Twelve upright hydraulic cylinders clamp a panel press. This part shuts the lower end of one. 72 are needed a year.

Datum: the barrel's end face, on the cylinder's axis.
- Barrel: 100 mm honed bore, 115 mm outside, standing on the datum. The joint is sealed by an O-ring 95 x 3.
- Four M16 tie rods at ±48 mm in both directions, each drawn up to 60 kN, with nuts below.
- Oil at 190 bar, 220 at most, enters from one side through a fitting M18 x 1.5 with a 12 mm stud.
- The lowered piston, 99.7 mm across with a 32 mm recess in the middle of its underside, must come to rest 30 mm above the datum, and oil must still get under it.
- The finished cylinder is lowered through an opening 136 mm square with 6 mm corner radii.
- Indoors, in mineral oil.

The part is a lid, a pipe connection and a stop in one. I turn it from a square S355 block in a four-jaw chuck, then drill it.

The block is 130 mm square, which leaves 3 mm a side in the opening, and stays 40 mm thick below the barrel. At 220 bar the rods pull 120 kN on each half at 48 mm. Pressure (86 kN at 21 mm) and the barrel (34 kN at 34 mm) push back. That leaves 2.8 kNm on a 130 x 40 section, or 80 MPa.

A 99.9 mm spigot, 15 mm high, centres the barrel. It carries the O-ring groove and a lead-in. On it stands a 60 mm boss, another 15 mm high, where the piston rests outside its recess.

The spigot can leave a 0.1 mm gap on one side, into which oil at 220 bar would squeeze a bare O-ring, and a plain 4 mm groove has no room for a back-up ring. So the groove is 5.4 mm wide, from 5 to 10.4 mm above the datum, and a slit PTFE back-up ring, 1.4 mm thick, lies in it below the O-ring, on the side away from the oil.

The 8.5 mm oil duct comes up 38 mm off the axis, beside the boss, so the resting piston can't cover it. It meets the port at mid-thickness. The tie-rod holes are 17 mm.

The part in CadQuery (millimetres):

```python
"""Cylinder base. The lowered table rests through its pistons on the middle boss."""

import cadquery as cq

BORE = 100
RAM_BASE = (130, 130, 40)
SPIGOT = 15
TIE = 48
DOWN_STOP = (60, 15)
OIL_PORT = 18
BASE_DUCT = (8.5, 38)
CORD = 3
CAP_RING_AT = 8.4
BACK_UP = 1.4  # PTFE ring between the O-ring and the shoulder


def turned(profile):
    """Revolves a closed profile of (diameter, z) about z."""
    points = [(d / 2, z) for d, z in profile]
    return cq.Workplane("XZ").polyline(points).close().revolve(360, (0, 0, 0), (0, 1, 0))


def spigot():
    """Profile of a cap's spigot from its shoulder, with a groove for the O-ring and its back-up ring, and a lead-in."""
    d, root = BORE - 0.1, BORE - 1.6 * CORD
    low, high = CAP_RING_AT - 2 - BACK_UP, CAP_RING_AT + 2
    return [(d, 0), (d, low), (root, low), (root, high), (d, high), (d, SPIGOT - 2), (d - 2, SPIGOT)]


oil_port = (
    cq.Workplane("YZ", origin=(-RAM_BASE[0] / 2, 0, -RAM_BASE[2] / 2))
    .circle(OIL_PORT / 2)
    .extrude(RAM_BASE[0] / 2 - BASE_DUCT[1] + 6)
)
duct = (
    cq.Workplane("XY", origin=(-BASE_DUCT[1], 0, SPIGOT))
    .circle(BASE_DUCT[0] / 2)
    .extrude(-(SPIGOT + RAM_BASE[2] / 2))
)

base = (
    cq.Workplane("XY")
    .box(*RAM_BASE, centered=(True, True, False))
    .translate((0, 0, -RAM_BASE[2]))
    .faces(">Z")
    .workplane(origin=(0, 0, 0))
    .rarray(2 * TIE, 2 * TIE, 2, 2)
    .hole(17)
    .union(turned([(0, 0), *spigot(), (DOWN_STOP[0], SPIGOT), (DOWN_STOP[0], SPIGOT + DOWN_STOP[1]), (0, SPIGOT + DOWN_STOP[1])]))
    .cut(oil_port)
    .cut(duct)
)

result = base
```
